A white toy robot needs a dark belt with a buckle across the front of its waist, as a separate piece. 100,000 a year.

- Datum: the torso's front-to-back parting plane and its middle. Heights are above the floor.
- Half width and depth to the front of the torso: 27.7 and 31 mm at height 127; 32.5 and 34.5 at 140; 37 and 35 at 153; 39.5 and 34.5 at 161; 37.5 and 34.5 at 168; 40.5 and 38 at 175. The sections are rounded rectangles.
- The torso wall is 2 mm thick, with three 3.1 mm holes running front to back: 24 mm either side of the middle at height 165.5, and on the middle at 140.5.
- A 1.6 mm deep hollow in each flank starts at height 166 to 169. The belt should hide its lower edge.
- It must not cross the parting plane, where the torso opens for repair.
- No paint. Children will pick at its edges.

The colour has to come from the material, so the belt is one black ABS injection moulding. It follows the torso's curve: its back stands 0.2 mm off the shell, so small errors in either surface don't make it rock, and its face stands 1.7 mm off. That leaves a 1.5 mm wall.

It wraps round the front and ends 1 mm short of the parting plane, so the torso still opens. At the sides its upper edge rises to about 173 mm and covers the start of the hollows.

The buckle is a frame about 3 mm wide, raised 0.7 mm above the belt, round an open window. The white torso shows through, which gives a second colour without a second piece.

Three 3 mm pegs point straight back into the holes. They place the belt and take the glue, out of sight. All three are parallel, so the belt goes on in one push and the mould opens the same way.

The pegs alone don't hold the belt's ends against picking fingers. Each end runs on about 35 mm past its peg, and its upper edge stands 0.2 + 1.6 = 1.8 mm off the floor of the hollow, which is room for a fingernail. The belt is about 8 mm high there, so a sideways pull of 4 N at the end, 30 mm behind the peg, would stress it to 4 x 30 / (8 x 1.5² / 6) = 40 MPa, about where ABS yields. So each end is also glued to the shell below the hollow: a 3 mm wide line of gap-filling glue for ABS, from the peg to 3 mm short of the end. The belt covers about 4.5 mm of shell there, which hides the line, and the 0.2 mm gap takes 3 x 32 x 0.2 = 19 mm³ of glue at each end. The glue goes on the belt's back: on the shell, the belt's ends would push it toward the parting plane as they slide home. The upper edge then overhangs the glue by about 5.5 mm, and 4 N on 10 mm of that edge stresses it to 4 x 5.5 / (10 x 1.5² / 6) = 6 MPa. Pull the first glued belts at that upper edge before production starts, to see that they hold.

The part in build123d (millimetres):

```python
"""Belt."""

import math
from bisect import bisect
from functools import cache
from itertools import accumulate
from build123d import *

DRAFT = 0.6
TRIM, TRIM_GAP = 1.7, 0.2  # a trim's face and its back, above the shell that it lies on
TORSO = ((111.5, 23.5, -24, 23, 2.8), (127, 27.7, -31, 29.5, 3.6), (140, 32.5, -34.5, 32.5, 3.6), (153, 37, -35, 33.5, 3.3), (161, 39.5, -34.5, 33.5, 3), (168, 37.5, -34.5, 33, 3), (175, 40.5, -38, 34.5, 3),
         (185, 45, -42.3, 37, (3, 3.2)), (197, 48.5, -44, 39, (3, 3.3)), (212, 50, -44.3, 40, (3, 3.3)), (230, 50.5, -43.5, 40, (3, 3.1)), (259.5, 49, -40, 38, 2.8))
PELVIS_DOME, CHEST_DOME = 7, 17
BELT_HALF = [(0, 166), (20, 169.3), (46, 173), (46, 164.5), (19, 161), (15.5, 158.5), (13.8, 150), (9.5, 141), (0, 137.8)]
BUCKLE_HALF = [(0, 158.5), (7.8, 158.5), (7.6, 151), (5.3, 145), (0, 143)]
BUCKLE_RIM = 3
PEG_D = 3
BELT_PEGS = [(-24, 165.5), (24, 165.5), (0, 140.5)]
Y = Vector(0, 1, 0)
Z = Vector(0, 0, 1)
CUT = Mode.SUBTRACT
KEEP = Mode.INTERSECT
BOTH = (-1, 1)
FRONT, BACK = BOTH
UPRIGHT = Plane((0, 0, 0), x_dir=Z, z_dir=Y)  # rows (z, x0, x1, y0, y1), parted front from back


def point(axis, along, u, v):
    """A place by its height along an axis and its two other coordinates, in the order x, y, z."""
    return Vector(along, u, v) if axis.X else Vector(u, along, v) if axis.Y else Vector(u, v, along)


def paired(half):
    """A symmetric outline from its right half."""
    return [*half, *((-u, v) for u, v in half[::-1] if u)]


def peg(axis, root, tip, at, d, draft=DRAFT):
    """A pin, boss or bore along an axis, d across at its root; a negative draft widens it toward its tip."""
    place, length = Plane(point(axis, root, *at), z_dir=axis * math.copysign(1, tip - root)), abs(tip - root)
    return Solid.make_cone(d / 2, d / 2 - length * math.tan(math.radians(draft)), length, place) if draft else Solid.make_cylinder(d / 2, length, place)


def inset(outline, by):
    """An outline moved inward."""
    turn = math.copysign(1, sum(a[0] * b[1] - b[0] * a[1] for a, b in zip(outline, [*outline[1:], outline[0]])))
    moved = []
    for k, here in enumerate(outline):
        a, b = (Vector(*here) - Vector(*outline[k - 1])).normalized(), (Vector(*outline[(k + 1) % len(outline)]) - Vector(*here)).normalized()
        shift = Z.cross(a + b) * (turn * by / max(1 + a.dot(b), 0.3))
        moved.append((here[0] + shift.X, here[1] + shift.Y))
    return moved


def contour(axis, along, outline, corners=None, like=None):
    """A closed outline across an axis. With corners, curves run through the points between those named; like: the outline whose spacing it shares."""
    points, like = [point(axis, along, *p) for p in outline], like or outline
    if corners is None:
        return Wire.make_polygon(points)
    if not corners:
        return Wire([Edge.make_spline(points, periodic=True, parameters=[0, *accumulate(math.dist(a, b) for a, b in zip(like, [*like[1:], like[0]]))])])
    runs = [range(a, b + 1) for a, b in zip(corners, [*corners[1:], corners[0] + len(points)])]
    return Wire([Edge.make_spline([points[k % len(points)] for k in run]) if len(run) > 2 else Edge.make_line(points[run[0]], points[run[1] % len(points)]) for run in runs])


def prism(axis, root, tip, outline, draft=DRAFT, corners=None):
    """An outline drawn along an axis, narrowing toward its tip."""
    if not draft:
        return Solid.extrude(Face(contour(axis, root, outline, corners)), axis * (tip - root))
    narrow = inset(outline, abs(tip - root) * math.tan(math.radians(draft)))
    ends = [contour(axis, root, outline, corners), contour(axis, tip, narrow, corners, outline)]
    if corners is not None:
        return Solid.make_loft(ends, ruled=True)
    a, b = ([point(axis, h, *p) for p in flat] for h, flat in ((root, outline), (tip, narrow)))
    sides = [Face(Wire.make_polygon([a[k - 1], a[k], b[k], b[k - 1]])) for k in range(len(a))]
    return Solid(Shell([*sides, *map(Face, ends)])).fix()


def section(x, y0, y1, z0, z1, n, mid, slope, side):
    """The outline across X at x: y0 to y1 wide at height mid, z0 to z1 high. n: 2 an ellipse, 3 full; both halves lean in from mid by slope."""
    y, half, edges = (y0 + y1) / 2, (y1 - y0) / 2, []
    for high, power in zip((z1 - mid, z0 - mid), n):
        lean = min(slope * abs(high), 0.6 * half)
        turns = [k * math.pi / 120 for k in range(121)]
        rise = [abs(math.sin(t)) ** (2 / power) if 0 < k < 120 else 0 for k, t in enumerate(turns)]
        fine = [(x, y + (half - lean * r) * math.copysign(abs(math.cos(t)) ** (2 / power), math.cos(t)), mid + high * r) for t, r in zip(turns, rise)]
        run = [0, *accumulate(map(math.dist, fine, fine[1:]))]
        spots = [(bisect(run, s := run[-1] * k / 10) - 1, s) for k in range(1, 10)]
        points = [Vector(fine[0]), *(Vector(fine[i]) + (Vector(fine[i + 1]) - Vector(fine[i])) * ((s - run[i]) / (run[i + 1] - run[i])) for i, s in spots), Vector(fine[-1])]
        ways = [Vector(0, -lean, way * high).normalized() * (run[-1] / 10) for way in (1, -1)]
        edges.append(Edge.make_spline(points, ways, parameters=list(range(11)), scale=False))
    return Wire([edges[side < 0], Edge.make_line((x, y0, mid), (x, y1, mid))] if side else edges)


def rounded(row, depth):
    """Rows that close an end in a dome over depth."""
    x, y0, y1, z0, z1, n, mid = row
    y = (y0 + y1) / 2
    return [(x + depth * (0.88 * (1 - math.sqrt(1 - f * f)) + 0.12 * f), y + (y0 - y) * f, y + (y1 - y) * f, mid + (z0 - mid) * f, mid + (z1 - mid) * f, n, mid) for f in (0.04, 0.12, 0.2, 0.3, 0.4, 0.5, 0.6, 0.7, 0.8, 0.87, 0.93, 0.97, 0.99, 1)]


def even(rows, count):
    """Rows at even steps, on curves that pass through the given ones and never overshoot them."""
    flat = [(*r[:5], *(r[5] if isinstance(r[5], tuple) else (r[5], r[5])), r[6]) for r in rows]
    steps = [math.hypot(b[0] - a[0], max(abs(v - u) for u, v in zip(a[1:5], b[1:5]))) for a, b in zip(flat, flat[1:])]
    rates = [[(v - u) / h for u, v in zip(a, b)] for a, b, h in zip(flat, flat[1:], steps)]
    slopes = [rates[0], *([2 * p * q / (p + q) if p * q > 0 else 0 for p, q in zip(a, b)] for a, b in zip(rates, rates[1:])), rates[-1]]
    out = []
    for i in range(count):
        s, k = i * sum(steps) / (count - 1), 0
        while k < len(steps) - 1 and s > steps[k]:
            s, k = s - steps[k], k + 1
        t, h = s / steps[k], steps[k]
        r = [(1 + 2 * t) * (1 - t) ** 2 * a + t * (1 - t) ** 2 * h * p + t * t * (3 - 2 * t) * b + t * t * (t - 1) * h * q for a, b, p, q in zip(flat[k], flat[k + 1], slopes[k], slopes[k + 1])]
        out.append((*r[:5], (r[5], r[6]), r[7]))
    return out


@cache
def skin(rows, wall=0.0, side=0, at=UPRIGHT, start=0, end=0, count=14, draft=2.0):
    """A smooth solid through rows (x, y0, y1, z0, z1, n[, mid]) on the plane at, or what lies a wall inside it. start, end: the depth of a dome that closes that end.
    side gives one half; a half that is a wall inside reaches past the parting and past an open end, so that a shell is the one less the other."""
    rows = [(*r[:6], r[6] if len(r) > 6 else 0) for r in rows]
    if wall:
        near = [(rows[max(k - 1, 0)], rows[min(k + 1, len(rows) - 1)]) for k in range(len(rows))]
        rows = [(r[0], *(r[i] + wall * math.hypot(1, (b[i] - a[i]) / (b[0] - a[0])) * (1 if i % 2 else -1) for i in range(1, 5)), *r[5:]) for r, (a, b) in zip(rows, near)]
    for way, depth in ((1, start), (-1, end)):
        first, *rest = rows[::way]
        first = (first[0] + way * (wall if depth else -abs(wall) / 8), *first[1:])
        rows = [*(rounded(first, way * (depth - wall)) if depth else [first]), *rest][::way]
    rows = [(*r[:6], r[6] - side * abs(wall) / 8) for r in even(rows, count)]
    near = [(rows[max(k - 1, 0)], rows[min(k + 1, len(rows) - 1)]) for k in range(len(rows))]
    steep = [min(math.hypot(1, max(abs(b[1] - a[1]), abs(b[2] - a[2])) / (b[0] - a[0])), 3) for a, b in near]
    return Solid.make_loft([at * section(*r, math.tan(math.radians(draft)) * s, side) for r, s in zip(rows, steep)])


def centred(rows):
    """Full rows from rows (x, half width, ...) of a symmetric body."""
    return tuple((x, -half, half, *rest) for x, half, *rest in rows)


def torso_skin(wall, side):
    return skin(centred(TORSO), wall, side, UPRIGHT, PELVIS_DOME, CHEST_DOME, 36)


with BuildPart() as belt:
    add(torso_skin(-TRIM, FRONT))
    add(prism(Y, -1, -45, inset(paired(BELT_HALF), -0.3), corners=[0, 2, 3, 4, 12, 13, 14]), mode=KEEP)
    add(torso_skin(-TRIM - 0.7, FRONT) & prism(Y, -20, -45, inset(paired(BUCKLE_HALF), -BUCKLE_RIM), corners=[1, 7]))
    add([torso_skin(-TRIM_GAP, FRONT), prism(Y, -45, -20, paired(BUCKLE_HALF), corners=[1, 7])], mode=CUT)  # the gap takes a line of glue at each end
    add([peg(Y, -28.5, -45, at, PEG_D, 0) & torso_skin(-1, FRONT) for at in BELT_PEGS])

result = belt.part
```
